An encoder rides on the end of a motor shaft, on bearings of its own, and something has to stop its body from turning without forcing those bearings. About the shaft axis, the body offers a flat nose 38 mm across with four M2 threads on a 16 mm radius at 45, 135, 225 and 315°, and the motor offers two bosses with M3 threads on a 30 mm radius at 0 and 180°, which face the encoder less than 1 mm in front of its nose; a 17 mm hub turns in the middle. The shaft shifts about 0.1 mm along its axis as it warms and runs slightly out of true at up to 3000 rpm, the encoder's zero must be adjustable by 5° either way, and any twist shows as a position error. 30,000 a year.

A thin flat plate is stiff in its own plane and soft across it, which is just the mix wanted: firm against turning, yielding along the axis and in tilt. Hard 301 stainless strip, 0.3 mm thick, springs back and resists rust. A compound die cuts it in one stroke.

Two curved slits, 2 mm wide at 20 mm radius and 140° long, part the middle from the ears. The force must go round them through two bridges, a quarter turn from the ears, so the plate flexes in both tilts. The slits start at 19 mm radius, at the edge of the encoder's nose, which leaves the outer ring free to bend.

The ears reach out to 35 mm and are 16 mm wide. Their screw slots follow a 30 mm radius and give 6° of adjustment either way. The 26 mm bore clears the hub by 4.5 mm.

CAD program (FreeCAD, mm):

```python
"""Spring mount. Stiff against turning, soft along the axis and in tilt; the slots let the encoder's zero be set."""

import math
import FreeCAD as App
import Part
from FreeCAD import Vector

CLEARANCE = {2: 2.2, 2.5: 2.9, 3: 3.4, 4: 4.5, 5: 5.5}
SMALL_SCREW = 2
NOSE_PCR = 16
NOSE_ANGLES = (45, 135, 225, 315)
MOUNT_T, MOUNT_OD, MOUNT_BORE, MOUNT_SLIT_R, MOUNT_SLIT_W, MOUNT_SLIT_ANGLE = 0.3, 50, 26, 20, 2, 140
MOUNT_PCR, MOUNT_EAR_W, MOUNT_EAR_L, MOUNT_TRAVEL, MOUNT_SCREW = 30, 16, 35, 6, 3


def turned(point, angle):
    """A point turned about the axis."""
    c, s = math.cos(math.radians(angle)), math.sin(math.radians(angle))
    return Vector(point[0] * c - point[1] * s, point[0] * s + point[1] * c, 0)


def polar(radius, angle):
    return turned((radius, 0), angle)


def arc_slot(radius, start, end, width):
    """A round-ended slot along an arc about the axis, as thick as the mount."""
    r = width / 2
    middle = (start + end) / 2
    arcs = [
        Part.Arc(polar(radius + r, start), polar(radius + r, middle), polar(radius + r, end)),
        Part.Arc(polar(radius + r, end), turned((radius, r), end), polar(radius - r, end)),
        Part.Arc(polar(radius - r, end), polar(radius - r, middle), polar(radius - r, start)),
        Part.Arc(polar(radius - r, start), turned((radius, -r), start), polar(radius + r, start)),
    ]
    return Part.Face(Part.Wire([arc.toShape() for arc in arcs])).extrude(Vector(0, 0, MOUNT_T))


NOSE_HOLES = [polar(NOSE_PCR, angle) for angle in NOSE_ANGLES]

plate = Part.makeCylinder(MOUNT_OD / 2, MOUNT_T)
ears = Part.makeBox(2 * MOUNT_EAR_L, MOUNT_EAR_W, MOUNT_T, Vector(-MOUNT_EAR_L, -MOUNT_EAR_W / 2, 0))
plate = plate.fuse(ears).removeSplitter()
plate = plate.makeFillet(3, [e for e in plate.Edges if e.BoundBox.ZLength > MOUNT_T / 2])

cuts = [Part.makeCylinder(MOUNT_BORE / 2, MOUNT_T)]
for hole in NOSE_HOLES:
    cuts.append(Part.makeCylinder(CLEARANCE[SMALL_SCREW] / 2, MOUNT_T, hole))
for radius, angle, width in ((MOUNT_SLIT_R, MOUNT_SLIT_ANGLE, MOUNT_SLIT_W), (MOUNT_PCR, 2 * MOUNT_TRAVEL, CLEARANCE[MOUNT_SCREW])):
    for side in (0, 180):
        cuts.append(arc_slot(radius, side - angle / 2, side + angle / 2, width))

result = plate.cut(cuts)
Part.show(result)
```
